- Insulates the field winding of a flywheel machine from its earthed metal bobbin.
- Measured from the bobbin's axis and the inside of its lower cheek: the hub is 608 mm across, the cheeks are 44 mm apart and 808 mm across. The bobbin is one piece.
- The winding fills the channel out to 802 mm across. It is two coils, one wound over the other.
- The coils' four tails leave through a slot in the lower cheek, 86 mm along the radius and 26 mm wide, with its middle 350 mm from the axis.
- The circuit runs from an 800 V DC link. Insulation to earth is tested at 3 kV.
- The winding gives off 1 kW, nearly all through one cheek into the end plate. It should stay within about 45 K of that plate.
- It works in vacuum, so no air cools it.
- Two per machine, 200 a year.

Insulation here is also a barrier to heat, so I want it no thicker than the voltage needs. One millimetre of mica and glass tape sees 3 kV/mm in the test, which this material withstands with a good margin. It also stands the heat of a winding in vacuum.

The 1 kW leaves over a ring of about 0.2 m². At some 0.25 W/mK, 1 mm costs 1,000 x 0.001 / (0.2 x 0.25) = 20 K. Two millimetres would cost 40 K and use up nearly all of the 45 K allowed.

The liner is a channel, 1 mm thick on the hub and on both cheeks. A finished ring of that shape couldn't pass over the bobbin's 808 mm cheeks to the 608 mm hub, so the tape is wound in place.

Its sides run to the cheeks' rims, 3 mm beyond the winding, so the outermost turns don't lie beside bare metal.

A closed lower side would cover the cheek's slot and leave the four tails no way out. So that side has an opening over the middle of the slot, 70 mm along the radius and 10 mm wide, with round ends. That leaves 8 mm of tape inside the slot's metal edge all round. The tails need insulating sleeves where they pass through.

The first turn lies 10 mm from the opening's inner end, and the last turn 16 mm from its outer end, so the tails run flat under the winding to reach it. I'm asking the winding's designer to keep 1 mm free for them there, and to start their sleeves at the turns they come from.

CAD program (build123d, mm):

```python
"""Field liner. Mica and glass tape on the bobbin's hub and both cheeks: class H insulation to earth, tested at 3 kV."""

from build123d import *

BOBBIN_HUB = 304
BOBBIN_H = 50
BOBBIN_CHEEK = 3
LINER_T = 1
FIELD_IN = BOBBIN_HUB + LINER_T
LIFT_OUT = 401
FIELD_H = BOBBIN_H - 2 * (BOBBIN_CHEEK + LINER_T)
BOBBIN_RIM = LIFT_OUT + 3
LEAD_R = 350  # middle of the slot in the bobbin's lower cheek
TAIL_OPENING = (70, 10)  # 8 inside that slot's edge all round


def turned(points, mode=Mode.ADD):
    with BuildSketch(Plane.XZ) as section:
        Polygon(*points, align=None)
    revolve(section.sketch, Axis.Z, mode=mode)


high = FIELD_H + LINER_T
with BuildPart() as liner:
    turned([(BOBBIN_HUB, 0), (BOBBIN_RIM, 0), (BOBBIN_RIM, LINER_T), (FIELD_IN, LINER_T), (FIELD_IN, high), (BOBBIN_RIM, high),
            (BOBBIN_RIM, high + LINER_T), (BOBBIN_HUB, high + LINER_T)])
    with BuildSketch():  # for the coils' tails
        with Locations((LEAD_R, 0)):
            SlotOverall(*TAIL_OPENING)
    extrude(amount=LINER_T, mode=Mode.SUBTRACT)

result = liner.part
```
